Cover under a robot vacuum cleaner. It closes the pocket ahead of the left wheel and carries the pivot of the wheel's swinging arm. Datum: machine centre, x to the left, y to the rear, z down from the top face. Left is as you face the underside with the nose up; in travel it is the right.

- Pocket corners (x, y): (73.8, -19.6), (73.8, -58.1), (83.9, -67), (117.4, -67), (122.9, -71.6), (129.1, -71.6), (133.6, -63.5), (136.8, -54.1), (143.9, -29.3), (133.3, -29.3), (133.3, -19.6). The three corners with x below 90 are rounded to 6.2 mm.
- The wheel's opening spans x 97.7 to 134.1, behind y = -31.
- The underside is flat at z = 70 out to radius 138, then rises to z = 57 at radius 162.5. A 45° chamfer cuts this short, to z = 63 at radius 149.2 about (0, 1).
- The side brush's seat, a low cone, runs on over the cover's front edge: radius 29.3 about (98.5, -85) at z = 70, radius 17.5 about (100.9, -93) at z = 72.
- Bosses for 2.6 mm screws: (79, -27.3) and (90.6, -61.7), faces at z 65.5 and 66; (137.6, -37.5) and (127.5, -66.2), both at 62.5.
- Pivot: 3 mm pin along x at y = -59.6, z = 48. The arm's lug fills x 99 to 120. With the arm hanging, its gear case fills x 120 to 133.5 behind y = -55.4, and the case's underside crosses y = -31 at z = 68.
- Pivot load up to 25 N, mostly fore and aft. The hanging arm must be stopped here.
- 100,000 a year.

The cover has to continue the machine's underside, chamfer included, and hold a pin 20 mm above it. One ABS moulding does both, with a 2 mm skin.

Two ears rise from the skin, one at each end of the lug, with 0.15 mm of play a side. Each is 3.4 mm thick at the pin and about 8 mm deep at its root. If one ear takes all of the 25 N, it bends by 25 × 20 = 500 N mm, or about 11.5 MPa in its root of 3.9 × 8.2 mm, which is still low for ABS. A 1.6 mm web ties the ears together, and the pin presses into holes of 2.95 mm.

Thin ribs run from the outer ear toward the two nearest screws, so part of the pivot load reaches their bosses and not just the skin. The screw heads are sunk in round recesses, clear of the floor. The edge at y = -31 is where the gear case of the hanging arm comes to rest, so no separate stop is needed.

The part in build123d (millimetres):

```python
"""Left wheel cover."""

import math
from functools import cache
from build123d import *

WALL, THIN = 2.4, 2
DRAFT = 0.7
SLOPE = math.tan(math.radians(DRAFT))
SIDES = (1, -1)  # left, right
BIG = 2.9
MID = 2.6
SMALL = 2.2
CLEAR = {BIG: 3.3, MID: 3.0, SMALL: 2.6}
HEAD_ROOM = {MID: 5.3, SMALL: 4.6}
BASE = 70  # the flat underside
RIM_R, RIM_Z, FLAT_R = 162.5, 57, 138  # the underside chamfers from the flat to the rim
SPLIT = 55  # chassis meets top cover
SHOULDER_AT, SHOULDER_R, SHOULDER_Z = (0, 1), 149.2, 63  # chamfered to 16 above the floor, to ride up sills
LEDGE_AT, LEDGE_R = (0, 2.4), 155.9
STEP = ((145, 10), (170, 29))  # where the front half steps out to the full rim
BULGE_X, BULGE_R, BULGE_Z = (82.9, 93.5), 16.4, 57  # hump beside the roller's free end
BRUSH_AT = (100.9, -93)
SEAT_AT, SEAT_R, SEAT_TOP_R, SEAT_Z = (98.5, -85), 29.3, 17.5, 72
ARM_X = 120
SLOT_X, SLOT_Y = (97.7, 121, 134.1), (-31, 22.3, 43.2)
WHEEL_COVER = ((74, -19.8), (74, -58), (84, -66.8), (117.5, -66.8), (123, -71.4), (129, -71.4), (133.4, -63.4), (136.6, -54), (143.6, -29.5))
WHEEL_COVER_SCREWS = ((79, -27.3, 67), (90.6, -61.7, 67.5), (137.6, -37.5, 64), (127.5, -66.2, 64))  # x, y, seat
COVER_RIBS = (((97, -58), (97, -33.4), (118.4, -33.4), (118.4, -59.6)), ((122, -62), (127, -66)), ((122, -57), (135.5, -44), (137.6, -38)))  # the first ties the ears to the rear edge, the others tie the outer ear to two screws
PIVOT = (-59.6, 48)
PIVOT_D, PIVOT_LUG, PIVOT_BUSH, EAR_T = 3, 21, (6, 4), 3.4
ROLLER = (19.5, 59)
CUT, KEEP = Mode.SUBTRACT, Mode.INTERSECT
ALONG_X = Plane.YZ  # sketches on it are drawn in (y, z)


def polar(at, r, turn):
    return at[0] + r * math.cos(math.radians(turn)), at[1] + r * math.sin(math.radians(turn))


def bearing(a, b):
    return math.degrees(math.atan2(b[1] - a[1], b[0] - a[0]))


def outline(points, r=0, grow=0):
    """A polygon with its corners rounded to r."""
    area = sum(a[0] * b[1] - a[1] * b[0] for a, b in zip(points, [*points[1:], points[0]]))
    wire = Wire.make_polygon([tuple(p) for p in (points if area > 0 else points[::-1])])
    face = Face(wire.offset_2d(grow, kind=Kind.INTERSECTION) if grow else wire)
    return face.fillet_2d(r + grow, face.vertices()) if r and r + grow > 0.2 else face


def oblong(x0, x1, y0, y1, r=0, grow=0):
    (x0, x1), (y0, y1) = sorted((x0, x1)), sorted((y0, y1))
    return outline([(x0 - grow, y0 - grow), (x1 + grow, y0 - grow), (x1 + grow, y1 + grow), (x0 - grow, y1 + grow)], r and r + grow)


def tile(at, length, width, turn=0, r=0):
    return Pos(*at) * Rot(0, 0, turn) * oblong(-length / 2, length / 2, -width / 2, width / 2, r)


def disc(at, d):
    return Face(Wire.make_circle(d / 2, Plane((at[0], at[1], 0))))


def web(a, b, t):
    return tile(((a[0] + b[0]) / 2, (a[1] + b[1]) / 2), math.dist(a, b), t, bearing(a, b))


def band(points, t):
    """A wall t thick along a line of points."""
    ways = [bearing(a, b) for a, b in zip(points, points[1:])]
    mitres = [(ways[0], 0), *((a + ((b - a + 180) % 360 - 180) / 2, (b - a + 180) % 360 - 180) for a, b in zip(ways, ways[1:])), (ways[-1], 0)]
    left, right = ([polar(p, t / 2 / math.cos(math.radians(bend / 2)), way + side) for p, (way, bend) in zip(points, mitres)] for side in (90, -90))
    return outline(left + right[::-1])


def wrap(circles, grow=0):
    """The outline of a tight band round circles (centre, radius)."""
    reach = lambda c, turn: sum(u * v for u, v in zip(c[0], polar((0, 0), 1, turn))) + c[1]
    outer = [max(circles, key=lambda c: reach(c, turn)) for turn in range(360)]
    outer = [c for c, before in zip(outer, outer[-1:] + outer) if c != before]
    pairs = list(zip(outer, outer[1:] + outer[:1]))
    normals = [bearing(a[0], b[0]) - math.degrees(math.acos((a[1] - b[1]) / math.dist(a[0], b[0]))) for a, b in pairs]
    edges = []
    for (a, b), before, after in zip(pairs, normals[-1:] + normals, normals):
        edges.append(Edge.make_three_point_arc(*(polar(a[0], a[1] + grow, before + (after - before) % 360 * f) for f in (0, 0.5, 1))))
        edges.append(Edge.make_line(polar(a[0], a[1] + grow, after), polar(b[0], b[1] + grow, after)))
    return Face(Wire(edges))


def drawn(face, z0, z1, true=None, angle=DRAFT):
    """The face drawn from z0 to z1, narrowing by the draft on its way. It has its true size at z0, or at true."""
    way = Vector(0, 0, 1 if z1 > z0 else -1)
    solid = Solid.extrude(Pos(0, 0, z0) * face, (0, 0, z1 - z0))
    if not angle:
        return solid
    walls = [f for f in solid.faces() if abs(f.normal_at().Z) < 0.5]
    return solid.draft(walls, Plane((0, 0, z0 if true is None else true), z_dir=way), angle)


def straight(face, z0, z1):
    return drawn(face, z0, z1, angle=0)


def posts(points, d, z0, z1, true=None, angle=DRAFT):
    return [drawn(disc(p, d), z0, z1, true, angle) for p in points]


def bores(points, d, z0, z1):
    return [straight(disc(p, d), z0, z1) for p in points]


def turned(profile, r=0, corners=()):
    """A profile of (radius, z) turned about z, with the listed corners rounded to r."""
    face = outline(profile)
    if r:
        face = face.fillet_2d(r, [v for v in face.vertices() if any(math.dist((v.X, v.Y), profile[k]) < 1e-6 for k in corners)])
    return Solid.revolve(Plane.XZ * face, 360, Axis.Z)


def across(face, x0, x1):
    """A (y, z) outline drawn straight along x."""
    return ALONG_X * straight(face, x0, x1)


def common(a, b):
    return list(Compound(list(a.intersect(b))).solids())


def ribs(faces, z0, z1):
    return [drawn(f, z0, z1) for f in faces]


def rear_half(inset=0):
    (x0, y0), (x1, y1) = STEP
    return outline([(-x1, y1 + inset), (-x0, y0 + inset), (x0, y0 + inset), (x1, y1 + inset), (x1, 180), (-x1, 180)])


def dish(inset, top=0):
    """The round body with its chamfer, inset all over."""
    lean = (BASE - RIM_Z) / (RIM_R - FLAT_R)
    slip = inset * (math.hypot(1, lean) - 1) / lean
    rim, corner = RIM_R - inset, FLAT_R - slip
    return turned([(0, top), (rim, top), (rim, BASE - inset - (rim - corner) * lean), (corner, BASE - inset), (0, BASE - inset)])


def shoulder(inset):
    """The front half's wall behind the bumper, with its chamfer."""
    r, z = SHOULDER_R - inset, SHOULDER_Z - inset * math.tan(math.pi / 8)
    return Pos(*SHOULDER_AT) * turned([(0, 0), (r + z * SLOPE, 0), (r, z), (r - 15, z + 15), (0, z + 15)])


@cache
def brush_seat(side, inset):
    """The raised cone that a side brush turns on, cut back at the bumper."""
    foot = disc((side * SEAT_AT[0], SEAT_AT[1]), 2 * (SEAT_R - inset))
    crown = disc((side * BRUSH_AT[0], BRUSH_AT[1]), 2 * SEAT_TOP_R - inset)
    with BuildPart() as seat:
        loft([Pos(0, 0, BASE - inset + 0.05) * foot, Pos(0, 0, SEAT_Z - inset) * crown], ruled=True)
        add(drawn(foot, SPLIT - inset, BASE - inset + 0.05, true=BASE - inset + 0.05))
        add(drawn(disc(LEDGE_AT, 2 * (LEDGE_R - 0.2 - inset)), 40, 80, true=RIM_Z), mode=KEEP)
    return seat.part


@cache
def skin(inset=0):
    """The chassis as a solid: its outside, or the same shape inset."""
    with BuildPart() as body:
        add([shoulder(inset), drawn(rear_half(inset), 0, 80, true=RIM_Z)])
        add(dish(inset, 10 if inset else SPLIT), mode=KEEP)
        add([brush_seat(s, inset) for s in SIDES])
        x0, x1, r = BULGE_X[0] + inset * 0.6, BULGE_X[1] - inset, BULGE_R - inset
        hump = Pos(0, ROLLER[0], BULGE_Z) * Rot(0, 90, 0) * turned([(0, x0 - 0.3), (r, x0), (r, x1 - 0.6), (0, x1 + 3)], 2.4 - inset, [2])
        add(common(hump, straight(oblong(70, 110, 0, 40), 66, 80)))
    return body.part


def wheel_cover_outline(side, grow=0):
    (x0, y0), (x1, y1) = WHEEL_COVER[0], WHEEL_COVER[-1]
    face = outline([(side * x, y) for x, y in (*WHEEL_COVER, (SLOT_X[2] - 1, y1), (SLOT_X[2] - 1, y0))], grow=grow)
    round_off = [v for v in face.vertices() if abs(v.X) < 90]
    return face.fillet_2d(6 + grow, round_off)


@cache
def make_wheel_cover(side):
    """Closes the wheel pocket, and carries the arm's pivot between two ears."""
    screws = [(side * x, y, z) for x, y, z in WHEEL_COVER_SCREWS]
    ear = wrap([(PIVOT, 3.8), ((PIVOT[0], BASE - 1), 4.1)])
    with BuildPart() as cover:
        add(skin())
        add(straight(wheel_cover_outline(side), SHOULDER_Z - 0.5, 80), mode=KEEP)
        add(skin(THIN), mode=CUT)
        inner = [boss for x, y, z in screws for boss in posts([(x, y)], 7, 75, z - 1.5, true=z)]
        ears = (ARM_X - PIVOT_LUG - 0.15 - EAR_T, ARM_X + 0.15)
        for x0 in ears:
            inner += common(across(ear, side * (x0 - 1), side * (x0 + EAR_T + 1)), drawn(oblong(side * x0, side * (x0 + EAR_T), -70, -40), 75, 40, true=PIVOT[1]))
        inner.append(drawn(web((side * (ears[0] + 1), PIVOT[0]), (side * (ears[1] + 1), PIVOT[0]), 1.6), BASE, PIVOT[1] + PIVOT_BUSH[0]))
        inner += ribs([band([(side * x, y) for x, y in line], 1.3) for line in COVER_RIBS], BASE, SHOULDER_Z)
        add([solid for feature in inner for solid in common(feature, skin(WALL / 2))])
        add(straight(oblong(side * SLOT_X[0], side * SLOT_X[2], SLOT_Y[0], 0), 60, 80), mode=CUT)
        add([cut for x, y, z in screws for cut in (*posts([(x, y)], HEAD_ROOM[MID], 80, z, true=z), *bores([(x, y)], CLEAR[MID], z - 2, z + 1))], mode=CUT)
        add(across(disc(PIVOT, PIVOT_D - 0.05), side * 94.5, side * 125), mode=CUT)
    return cover.part


result = make_wheel_cover(1)
```
